- Two are used on each extinguisher: one takes the hose clip, the other hangs the unit on its wall hook. That makes 400,000 a year.
- Datum: the cylinder's axis, and the part's own lower edge.
- Cylinder: steel, 90 mm outside radius.
- Hook tongue: 15 mm wide, 3 mm thick, entering from below between part and cylinder.
- Clip tongue: 11 mm wide, entering from above. It fills the radii from 91.9 to 94.9 mm, and its barb snaps outward under the part, 20.6 mm below the clip's shoulder. Ribs of the clip pass in front at a radius of 96.65 mm.
- Load: the full unit, 140 N, down on the hook. Coated together with the cylinder.

One bridge of bent strip serves both tongues. I make it of DC01 steel, 1.5 mm thick, which bends sharply and welds well; a progressive die suits 400,000 a year.

The bridge's inner face lies at 95 mm radius, 5 mm off the cylinder, and its outer face at 96.5 mm, just behind the clip's ribs. The opening is 17 mm wide. Its 1 mm inside corners leave 15 mm of flat for the hook's tongue. The height is 20 mm, so the clip's barb snaps under the lower edge with 0.6 mm to spare.

Each side ends in a 10 mm foot turned by 10 degrees, so that it lies tangent to the cylinder and can be resistance welded. The two side walls have 2 x 20 x 1.5 = 60 mm² of section, so 140 N shears them by little more than 2 MPa.

CAD program (FreeCAD, mm):

```python
"""Lug."""

from math import cos, radians, sin, tan

import FreeCAD as App
import Part
from FreeCAD import Vector

SHELL_R = 90
LUG_T, BEND_R = 1.5, 1
LUG_H, LUG_GAP, LUG_SLOT, LUG_FOOT, LUG_FOOT_ANGLE = 20, 5, 17, 10, 10


def along(start, length, angle):
    """The point at a length and angle from start."""
    return start[0] + length * cos(radians(angle)), start[1] + length * sin(radians(angle))


LUG_TURN = radians(LUG_FOOT_ANGLE)
BRIDGE_X = SHELL_R + LUG_GAP


def lug_line():
    """Corners of one half of the lug's inner face, from the end of the bridge to the tip of a foot."""
    side = LUG_SLOT / 2
    root = ((SHELL_R - side * sin(LUG_TURN)) / cos(LUG_TURN), side)
    return [(BRIDGE_X, side), root, along(root, LUG_FOOT, 90 + LUG_FOOT_ANGLE)]


corner, root, tip = lug_line()
knee = (root[0] + LUG_T * tan(radians(45) - LUG_TURN / 2), root[1] + LUG_T)
shoulder = (BRIDGE_X + LUG_T, corner[1] + LUG_T)
half = [corner, root, tip, along(tip, LUG_T, LUG_FOOT_ANGLE), knee, shoulder]

outline = [Vector(x, y, 0) for x, y in half + [(x, -y) for x, y in reversed(half)]]
lug = Part.Face(Part.makePolygon(outline + outline[:1])).extrude(Vector(0, 0, LUG_H))
for (x, y), radius in [(corner, BEND_R), (root, BEND_R + LUG_T), (knee, BEND_R), (shoulder, BEND_R + LUG_T)]:
    middles = [Vector(x, v, LUG_H / 2) for v in (y, -y)]
    edges = [e for e in lug.Edges if any(e.CenterOfMass.distanceToPoint(m) < 1e-4 for m in middles)]
    lug = lug.makeFillet(radius, edges)

result = lug
Part.show(result)
```
